Hold a gearbox plate parallel to a robot's side plate, with a clear gap of 39 mm in which two drive chains run. Four M6 bolts pass through both plates at the corners of a rectangle 136 mm long and 110 mm high, and one of these parts goes round each bolt. The side plate is 3 mm aluminium with a yield strength near 195 MPa.

Two motor cases also stand in the gap. They come within 9.6 mm of the upper bolts' axes; the chains stay further away. Chain pull can push the gearbox sideways with 690 N. Each robot has two gearboxes, so eight parts are needed a year.

Bolt clamping does the work here: the part must be stiff, square and exactly as long as the gap. I turn it from 6061-T6 bar and face it to 39 mm, because unequal lengths would tilt the gearbox.

The outside diameter is 12 mm. Its 6 mm radius leaves 3.6 mm to the motor cases. The bore is 6.6 mm, a free fit on M6.

With 0.5 mm chamfers outside, each end bears on a ring from 6.6 to 11 mm, or 61 mm². A bolt pulled to 6 kN presses on the soft side plate with about 100 MPa, half its yield strength.

Four such joints resist sliding with 4 × 6,000 × 0.15 = 3,600 N, against 690 N of chain pull. The bolts therefore clamp and aren't loaded in shear.

CAD program (build123d, mm):

```python
"""Chain standoff."""

from build123d import *

M6_HOLE = 6.6
SHEET = 3
FRAME_W = 700
RAIL_FLANGE = 28
OUTER_Y, INNER_Y = FRAME_W / 2, 235
WALL_Y = INNER_Y + SHEET
CASE_T = 10
MOTOR_PLATE_T = 8
CASE_GAP = 27
CASE_OUT_Y = OUTER_Y - RAIL_FLANGE
GEARS_Y = CASE_OUT_Y - CASE_T - CASE_GAP
MOTOR_Y = GEARS_Y - MOTOR_PLATE_T
CHAIN_STANDOFF_D = 12
LEAD_IN = 0.5


def tube_section(d, wall):
    with BuildSketch() as section:
        Circle(d / 2)
        Circle(d / 2 - wall, mode=Mode.SUBTRACT)
    return section.sketch


d = CHAIN_STANDOFF_D
bore = M6_HOLE
length = MOTOR_Y - WALL_Y

with BuildPart() as sleeve:
    extrude(tube_section(d, (d - bore) / 2), length)
    chamfer(sleeve.edges().filter_by(GeomType.CIRCLE).sort_by(SortBy.RADIUS)[-2:], LEAD_IN)

result = sleeve.part
```
